A welded cabinet frame has a heavy arm on a seat plate at its front. This member ties that plate to a rear post, one on each side, and carries the cabinet's top.

1. Front joint: the seat plate's rear edge, 360 mm behind the cabinet's front, between 776 and 796 mm above the floor. The post under it has its rear face at 360 too.
2. Rear joint: the front face of a 40 mm square post, at 865 mm.
3. Both joints centre 242 mm from the cabinet's middle.
4. A sheet frame is welded on top, its underside 810.5 mm above the floor.
5. The arm tips the seat with up to 535 N m; let the two members take all of it in bending, half each.
6. The frame is washed and powder coated after welding.
7. 400 a year.

The gap between plate edge and post is 865 - 360 = 505 mm, and that is the tube's length: a square saw cut at each end, with no coping, since both neighbours are flat.

I use 40 x 40 x 3 tube in S235. It matches the post's width, so the weld runs along flush sides, and its flat top takes the sheet frame. Its section modulus is 4,700 mm³. Half the tipping moment, 268 N m, then gives 57 MPa, against a yield of 235. A flat bar would be weak in one direction, and an angle would twist.

At the front, the tube alone wouldn't pass that moment on. With its top under the sheet frame it spans 770.5 to 810.5 mm, so the upper 14.5 mm of its end stands above the seat plate with nothing to weld to. The 25.5 mm below has a section modulus of only about 910 mm³, which would give 295 MPa, past yield. So a lug, 30 mm of 40 x 12 flat bar in S235, is welded to the tube's end along its top and both sides, and lies on the plate. Its top is 2.5 mm below the tube's, which leaves room under the sheet frame for a fillet of that size; with a throat of 1.8 mm, this carries the pull of the 3 mm top wall at 95 MPa.

The part of the tube above the plate pulls with about 8 kN. Fillets with a throat of 3 mm along the lug's front and the side toward the cabinet's middle, 70 mm in all, take that into the plate at 38 MPa. A sealing run on the outer side keeps wash water out from under the lug. The rest of the tube's end is welded to the plate's edge and the post.

Halfway along, one wall has a 5 mm hole. Fitted with that wall down, the tube drains after washing instead of dripping in the coating oven.

The model, in build123d:

```python
"""Top rail. z runs rearward along it from the seat plate's edge; the side at +y, with the vent, faces down."""

import math
from functools import cache
from build123d import *

tube, tube_wall = 40, 3
mid_post = (340, 242)
rear_post = (885, 242)
seat_top, rail_top = 796, 810.5
lug_length, lug_t = 30, 12  # flat bar 40 x 12
X = (1, 0, 0)
Y = (0, 1, 0)
Z = (0, 0, 1)
NY = (0, -1, 0)
ADD = Mode.ADD
CUT = Mode.SUBTRACT
FOOT = (Align.CENTER, Align.CENTER, Align.MIN)


def toward(point, way, x_dir=None):
    """A place at point whose z axis lies along way."""
    return Location(Plane(origin=point, x_dir=x_dir or (Y if abs(Vector(way).normalized().X) > 0.99 else Vector(X) - Vector(way).normalized() * Vector(way).normalized().X), z_dir=way))


def path(points, closed):
    """Lines through points (x, y), with an arc at each (x, y, radius)."""
    corners, runs = [Vector(p[0], p[1]) for p in points], []
    for k, p in enumerate(corners):
        r = points[k][2] if len(points[k]) > 2 else 0
        if not r:
            runs.append((p, None, p))
            continue
        a, b = (corners[k - 1] - p).normalized(), (corners[(k + 1) % len(corners)] - p).normalized()
        half = math.acos(a.dot(b)) / 2
        runs.append((p + a * (r / math.tan(half)), p + (a + b).normalized() * (r / math.sin(half) - r), p + b * (r / math.tan(half))))
    edges = []
    for k, (start, middle, end) in enumerate(runs):
        if middle is not None:
            edges.append(Edge.make_three_point_arc(start, middle, end))
        if (closed or k + 1 < len(runs)) and (runs[(k + 1) % len(runs)][0] - end).length > 1e-6:
            edges.append(Edge.make_line(end, runs[(k + 1) % len(runs)][0]))
    return edges


def outline(points, holes=()):
    """A sketch inside points, less round holes (x, y, diameter)."""
    return Face(Wire(path(points, True)), [Wire.make_circle(d / 2, Plane((x, y, 0))) for x, y, d in holes])


def rect(x0, x1, y0, y1, r=0):
    return outline([(x0, y0, r), (x1, y0, r), (x1, y1, r), (x0, y1, r)])


def prism(sketch, axis, a, b, mode=ADD):
    """Extrudes from a to b along an axis; the sketch is (x, y) for Z, (x, z) for Y and (y, z) for X."""
    plane = {Z: Plane.XY.offset(a), Y: Plane.XZ.offset(-a), X: Plane.YZ.offset(a)}[axis]
    extrude(plane * sketch, amount=b - a, dir=axis, mode=mode)


def rods(points, way, d, length, mode=ADD):
    with Locations(*(toward(p, way) for p in points)):
        Cylinder(d / 2, length, align=FOOT, mode=mode)


def holes(points, way, d, depth):
    rods(points, way, d, depth, CUT)


def square_tube(length):
    prism(rect(-tube / 2, tube / 2, -tube / 2, tube / 2, 2 * tube_wall), Z, 0, length)
    prism(rect(tube_wall - tube / 2, tube / 2 - tube_wall, tube_wall - tube / 2, tube / 2 - tube_wall, tube_wall), Z, 0, length, CUT)
    holes([(0, tube / 2, length / 2)], NY, 5, tube_wall)  # vent


@cache
def make_top_rail():
    """The lug welded to its front end lies on the seat plate."""
    lug_foot = rail_top - seat_top - tube / 2
    with BuildPart() as p:
        square_tube(rear_post[0] - mid_post[0] - tube)
        prism(rect(-tube / 2, tube / 2, lug_foot - lug_t, lug_foot), Z, -lug_length, 0)
    return p.part


result = make_top_rail()
```
